This is the front plate of a pusher that moves rows of packs into a rack. Behind it, two gussets 6 mm thick stand 47 mm to each side of the middle, reach 220 mm down from the top edge, and bring the push from an air cylinder: 628 N at most, spread along a row 1.5 m long or, in a jam, at one end of it. In front, five fingers 50 mm wide hang the push bar; they sit at the middle and at 540 and 1,080 mm to each side, each on two M8 bolts 85 and 125 mm below the top. Side cheeks close the ends, 2,400 mm apart. Passing packs reach up to 325 mm below the top edge. Three are made a year, for wet duty.

The part must hold five fingers in line across 2.4 m and hang from two gussets near its middle. A sheet standing on edge does this cheaply: at 230 mm deep, its long wings hardly droop under the push bar's weight.

It is a 3 mm sheet of stainless steel 304, cut by laser and folded once, with a flat welded across its back. The 22 mm lip along the top keeps the free edge from waving and stiffens the sheet against the push. The middle finger sits between the gussets, so much of an even row's push goes straight through. A jam at one end is the weak case, and the sheet alone would fail it: 628 N at the row's end, 750 mm from the middle, puts up to 870 N on the finger at 540 mm. That finger sits 493 mm outside the gussets, which makes 430 N m, or 980 MPa on the sheet's section modulus of 440 mm³, where 304 yields at 205 MPa. Even if the push bar shared the load between both wings, some 490 MPa would be left, and the sheet would bend for good. So a flat of the same steel, 12 mm thick, 190 mm deep and 1,200 mm long, is welded across its back, flush with the lower edge, and drilled for the three middle fingers. The 40 mm left free above it make room for the bolts that hold the gussets' saddle to the air cylinder, only 12 mm behind the sheet. The flat raises the section modulus to 2,900 mm³ and brings the jam down to 150 MPa for 22 kg more, and it still has to be tested. At 10 mm thick it would leave 200 MPa, with next to nothing in hand. The gussets' designer is asked to set their front edge back by 12 mm from 40 mm below the top down, and to keep their 10 mm wide foot behind the flat. The push bar's designer is asked for M8 bolts 25 mm long at the three middle fingers, where sheet, flat and finger are 23 mm thick together.

Ten 9 mm holes take the M8 bolts, so the push bar comes off for cleaning. The lower edge stays 95 mm above the packs, and the depth covers the gussets' 220 mm with room for their welds.

The part in OpenSCAD (millimetres):

```openscad
// Infeed head. Its sheet's back lies at x = 0 and its top at z = 0; it pushes toward +x.

$fn = 96;
eps = 0.01;

CLEAR_8 = 9;
HEAD_HALF = 1200;
HEAD_H = 230;
HEAD_T = 3;
HEAD_LIP = 22;
HEAD_FLAT = [12, 1200, 190];  // thickness, length, depth; it keeps a jam at one end from bending the sheet
FINGERS = [-1080, -540, 0, 540, 1080];
HEAD_BOLTS_Z = [-85, -125];

function arc(centre, r, from, to, steps = $fn / 4) =
    [for (i = [0:steps]) let (a = from + (to - from) * i / steps) centre + r * [cos(a), sin(a)]];

// Sheet folded once, with an inside radius of 1.5 thicknesses
module folded(width, height, t, length) {
    inside = 1.5 * t;
    outside = inside + t;
    centre = [outside, -outside];
    rotate([90, 0, 0])
        linear_extrude(length, center = true)
            polygon(concat(
                [[width, 0]],
                arc(centre, outside, 90, 180),
                [[0, -height], [t, -height]],
                arc(centre, inside, 180, 90),
                [[width, -t]]
            ));
}

difference() {
    union() {
        folded(HEAD_LIP, HEAD_H, HEAD_T, 2 * HEAD_HALF);
        // welded on, flush with the lower edge
        translate([-HEAD_FLAT[0], -HEAD_FLAT[1] / 2, -HEAD_H])
            cube(HEAD_FLAT + [eps, 0, 0]);
    }
    for (y = FINGERS, z = HEAD_BOLTS_Z)
        translate([-HEAD_FLAT[0] - eps, y, z])
            rotate([0, 90, 0])
                cylinder(d = CLEAR_8, h = HEAD_FLAT[0] + HEAD_T + 2 * eps);
}
```
